An idler gear in a robot's gear case turns on two ball bearings, 10 × 22 × 6 mm each, and this part carries them. The case is aluminium; its wall is 10 mm thick there, with a reamed through hole of 12 mm, and a motor room that must stay free of grease lies behind it. Measured from the wall's face, the bearings fill the space from 2 to 14 mm and the gear's teeth lie between 3 and 12. Pinion and wheel stand on opposite sides of the idler, so their tooth forces add up to 510 N at the peak, in either direction. The bearings must be removable. Yearly number: 300.

The pin is a short cantilever, and the force acts at mid-tooth, 7.5 mm from the wall. At the neck, 2 mm up, the bending is 510 × 5.5 = 2,800 N mm, or 29 MPa in a 10 mm journal. Plain C45, turned from bar and left soft, is ample.

The foot is 12.03 mm in the 12 mm hole: a press fit, which holds the pin without a nut in the motor room and closes the hole to grease. It is 9.5 mm long, so it ends inside the wall.

A 13.8 mm collar stops it at the wall's face and, being 2 mm high, sets the bearings' place; it is small enough to touch only the inner ring. The journal ends at 13.5 mm, half a millimetre below the second bearing, so an M4 screw and a washer clamp both inner rings. At 10.00 mm the journal could be up to 0.008 mm too big for the bearings, whose bores are 9.992 to 10.000 mm, and they would have to be forced on and off. It is therefore drawn at 9.985 mm and turned to between 9.98 and 9.99 mm, so that they slide, with 0.002 to 0.020 mm of play.

The part in CadQuery (millimetres):

```python
"""J4 idler pin."""

import cadquery as cq

TIGHT = 0.015  # on the radius of a pressed seat
SLIDE = 0.0075  # off the radius of the journal, so that the bearings slide; turn it to 9.98 to 9.99 across
PITCH = 0.7  # M4
TAP_DRILL = 3.3
POINT = 0.3  # height of a 118 degree drill point, in diameters

J4_IDLER_HUB = (30, 2, 14)  # diameter, low, high
IDLER_WASHER = (4.3, 13, 1.6)
EDGE = 0.3  # chamfer of the outer edges

low, top = J4_IDLER_HUB[1], J4_IDLER_HUB[2] - 0.5

seat = cq.Workplane("XY").circle(6 + TIGHT).extrude(-9.5).faces("<Z").edges().chamfer(EDGE)
collar = cq.Workplane("XY").circle(6.9).extrude(low).edges("%CIRCLE").chamfer(EDGE)
journal = (
    cq.Workplane("XY", origin=(0, 0, low))
    .circle(5 - SLIDE)
    .extrude(top - low)
    .faces(">Z")
    .edges()
    .chamfer(EDGE)
)

# M4 tap for the bolt that holds the washer
size, length = 4, 10
grip = IDLER_WASHER[2] + 0.5
depth = length - grip + 1.6 * PITCH
drilled = depth + 1.5 * PITCH + 0.3  # depth of the tapped hole's core at its full diameter
tap = (
    cq.Workplane("XZ")
    .polyline([
        (0, top),
        (size / 2, top),
        (size / 2, top - depth),
        (TAP_DRILL / 2, top - depth),
        (TAP_DRILL / 2, top - drilled),
        (0, top - drilled - POINT * TAP_DRILL),
    ])
    .close()
    .revolve(360, (0, 0), (0, 1))
)

result = collar.union(seat).union(journal).cut(tap)
```
